This part closes the rear of a battery box that hangs under a drone and holds two packs side by side.

- Datum: middle of the box's bottom edge. The box is 146 mm wide outside and 134 mm high.
- It meets four rail ends with M3 threads at x = ±68 mm, 7 and 129 mm up.
- A foam pad, 100 × 20 mm, sticks to its inside, centred 27 mm up. The packs, 5.2 kg together, stop against the pad and may press on it with their own weight, 51 N.
- Each pack's two leads come out at x = 28 and 39 mm either side, 77 mm up. A hand must reach in to guide them and their plugs when packs are changed.
- Used outdoors. Yearly number: 100.

Two needs share this panel: a firm stop low down and a way in for a hand higher up. I make it a flat plate of 2 mm aluminium 6061, laser-cut, tumbled and anodised. No bends are needed, because the rails already give it four threaded ends.

The plate covers the full 146 × 134 mm, with 3.4 mm holes for the M3 screws. A window 112 × 74 mm begins 45 mm up and ends 15 mm below the top edge. The leads pass near its mid-height, with room for fingers around them.

Below the window a band 45 mm high stays whole and backs the entire foam pad. Treated as a beam between the rails, it bends with about 1.1 N m under the packs' 51 N, some 37 MPa. The window's corners are rounded to 8 mm, which is kinder to hands and leads.

The part in CadQuery (millimetres):

```python
"""Box back, drawn lying flat: y runs up the panel from the middle of its bottom edge.

Heights such as BOX_Z are above the ground; the sketch takes BOX_Z off them.
"""

import cadquery as cq

CLEAR = {2.5: 2.9, 3: 3.4, 4: 4.5}
ARM_Z = 458
PLATE_T, PLATE_GAP = 2, 38
LOWER_TOP = ARM_Z - PLATE_GAP / 2
LOWER_Z = LOWER_TOP - PLATE_T
BOX_W = 146
BOX_Z = 303
PANEL_T = 2
BOX_INSIDE = BOX_W - 2 * PANEL_T
FLOOR_TOP = BOX_Z + PANEL_T
BOX_H = LOWER_Z - BOX_Z
RAIL_W = 6
RAIL_H = 10
RAIL_X = (BOX_INSIDE - RAIL_W) / 2
RAIL_ZS = (FLOOR_TOP + RAIL_H / 2, LOWER_Z - RAIL_H / 2)
BACK_WINDOW, BACK_WINDOW_Z = (112, 74), 385  # a hand reaches the packs' leads through it

window = (
    cq.Workplane("XY", origin=(0, BACK_WINDOW_Z - BOX_Z, 0))
    .rect(*BACK_WINDOW)
    .extrude(PANEL_T)
    .edges("|Z")
    .fillet(8)
)

result = (
    cq.Workplane("XY")
    .box(BOX_W, BOX_H, PANEL_T, centered=(True, False, False))
    .edges("|Z")
    .fillet(2)
    .faces(">Z")
    .workplane(origin=(0, 0, 0))
    .pushPoints([(s * RAIL_X, z - BOX_Z) for s in (-1, 1) for z in RAIL_ZS])
    .hole(CLEAR[3])
    .cut(window)
)
```
